- Closes the hole where two supply leads leave the plastic body of a small actuator, and keeps their insulation off its edges.
- Leads: two, 1.5 mm across, one above the other and touching.
- Wall: 1.2 mm thick. The hole is 2.6 mm wide and 3.9 mm high with corners of 0.8 mm. It is split at half height between two body halves that close on the part from above and below.
- Beside the hole: outside, the body's mounting eye stands 0.1 mm from one edge; inside, a screw boss stands level with the other edge.
- The part is threaded on the leads before they are soldered, then laid into the lower half.
- It must stay in place when the leads are moved by hand.
- Spray to IP43, -10 to 50 °C.
- 50,000 a year.

The two body halves close vertically, so that is the direction in which rubber can be squeezed. The neck is 4.2 mm high in a 3.9 mm hole and as wide as the hole. Closing the body presses it by 0.15 mm at top and bottom, onto the wall and onto the leads.

The bore is one slot, 1.5 x 3.0 mm, that fits both leads without play. It leaves 0.55 mm of rubber at the sides and 0.6 mm above and below.

A lip 0.7 mm thick and 5.6 mm high on each side of the wall stops the part from being pulled through. The lips are no wider than the neck, so they pass the eye and the screw boss, and the part drops straight into the open lower half.

TPE is soft enough for this and is injection moulded in one shot. The tool parts across the width, and a slide forms the bore.

The model, in CadQuery:

```python
"""Lead grommet. Its neck lies in the rear wall, from x = 0, with a lip on each side."""

import cadquery as cq

REAR_WALL = 1.2
LEAD_D = 1.5
GROMMET_W, GROMMET_LIP = 2.6, 0.7
GROMMET_H = 5.6
GROMMET_NECK = 4.2
GROMMET_R = 0.8


def grommet_bore(x0, x1):
    return (
        cq.Workplane("YZ")
        .workplane(offset=x0)
        .slot2D(2 * LEAD_D, LEAD_D, 90)
        .extrude(x1 - x0)
    )


lips = (
    cq.Workplane("XZ")
    .pushPoints([(-GROMMET_LIP / 2, 0), (REAR_WALL + GROMMET_LIP / 2, 0)])
    .rect(GROMMET_LIP, GROMMET_H)
    .extrude(GROMMET_W / 2, both=True)
    .edges("|Y")
    .fillet(0.2)
)
neck = (
    cq.Workplane("YZ")
    .rect(GROMMET_W, GROMMET_NECK)
    .extrude(REAR_WALL)
    .edges("|X")
    .fillet(GROMMET_R)
)
grommet = neck.union(lips).cut(grommet_bore(-GROMMET_LIP, REAR_WALL + GROMMET_LIP))

result = grommet
```
